Where a mobile robot's wheel shows through its 1.5 mm aluminium side wall, the opening needs an inward return that backs the raw edge and stiffens the weakened wall. Measured from the arch's centre, 82 mm above the floor, the opening is a half circle of 85 mm radius whose sides run straight down for 35 mm. The wheel is 150 mm across. Its axle rests 7 mm below that centre, rises 11 mm, drops 9, and moves up to 3.2 mm fore and aft as it does. Inside the wall there are 56 mm to a chassis rail. Dirt and shoes will hit the return. Each robot has two such openings, and 300 robots are built a year.

The return follows the opening exactly, so it is one strip bent to a half circle with two straight legs of 35 mm. I use the wall's own alloy and thickness, 5052 at 1.5 mm: it welds to the wall without burning through either sheet.

The inside radius is 85 mm, flush with the cut. With the wheel fully up, its centre is about 5 mm from the arch's, which leaves 85 − 75 − 5 = 5 mm all round at the tightest point. A smaller radius would use that up.

The strip is 30 mm deep. That turns the wall's edge into an angle section, and stays well clear of the rail. A laser cuts the plain strip, rolls bend it, and tumbling takes off the sharp edges. No press tool is needed.

CAD program (CadQuery, mm):

```python
"""Arch liner, from the arch's centre on the wall's inner face; +y is up, and +z runs into the robot."""

import cadquery as cq

SKIN = 1.5
SHELL_LOW = 47
ARCH_R, ARCH_Z, ARCH_DEEP = 85, 82, 30

outer_r = ARCH_R + SKIN
foot_y = SHELL_LOW - ARCH_Z

liner = (
    cq.Workplane("XY")
    .moveTo(-outer_r, foot_y)
    .lineTo(-outer_r, 0)
    .threePointArc((0, outer_r), (outer_r, 0))
    .lineTo(outer_r, foot_y)
    .lineTo(ARCH_R, foot_y)
    .lineTo(ARCH_R, 0)
    .threePointArc((0, ARCH_R), (-ARCH_R, 0))
    .lineTo(-ARCH_R, foot_y)
    .close()
    .extrude(ARCH_DEEP)
)

result = liner
```
